On top of a ward cart is an open tray, 815 mm above the floor. It needs an end board at the rear that keeps bottles in.

- The board stands on the tray's end joint and is glued there. It fits between two tray sides, 320 mm apart and 60 mm high. They are screwed into its ends, 15 and 45 mm above the joint.
- Bottles are up to 86 mm across and 250 mm tall. Wherever one stands, the board must reach above half its height on the bottle's centreline.
- People will push on its highest point, with up to 75 N either way.
- It is at hand height, so there must be no sharp corners at the top.
- It is wiped with disinfectant.
- 20 are made a year.

A bottle against a tray side has its centre 117 mm from the middle, and there the board must be over 125 mm high. A 170 mm radius, with its crest 185 mm above the joint, gives 138 mm at that point and leaves no sharp corner to catch a hand. The ends stay straight up to 72 mm, so the 60 mm tray sides meet a full edge.

The board is 320 mm wide, routed from 9 mm plywood and painted, except where it is glued. A push of 75 N at the crest bends it most at the glued foot, with 75 x 0.185 = 13.9 N m if the screws carry nothing. Over a 320 x 9 mm section that is 3.2 MPa.

Each end has two 1.8 mm pilots, 17 mm deep, in the middle of the thickness. Without the glued foot, the upper screws would take 75 x 170 / 30 / 2 = about 210 N each across their length, so the glue has to carry most of a push.

The model, in FreeCAD:

```python
"""Rear arch, lying flat: y is the height above the joint, x = 0 is the middle, and z = 0 is the face towards the tray."""

import FreeCAD as App
import Part
from FreeCAD import Vector

PLY = 12
PANEL_T = 9
TRAY_Z = 815
TOP_Z = 1000
SHOULDER_W = 344
ARCH_R, ARCH_W, ARCH_H = 170, SHOULDER_W - 2 * PLY, TOP_Z - TRAY_Z
ARCH_SCREW_H = (15, 45)
FINE_PILOT_DEPTH = 17
FINE_SCREW = (2.7, 5, 1.8)
SIDES = (-1, 1)
ARCH_PILOTS = [(Vector(s * ARCH_W / 2, h, PANEL_T / 2), Vector(s, 0, 0)) for s in SIDES for h in ARCH_SCREW_H]

board = Part.makeBox(ARCH_W, ARCH_H, PANEL_T, Vector(-ARCH_W / 2, 0, 0))
board = board.common(Part.makeCylinder(ARCH_R, PANEL_T, Vector(0, ARCH_H - ARCH_R, 0)))
board = board.cut([
    Part.makeCylinder(FINE_SCREW[2] / 2, FINE_PILOT_DEPTH, point, -outward)
    for point, outward in ARCH_PILOTS
])

result = board.removeSplitter()
Part.show(result)
```
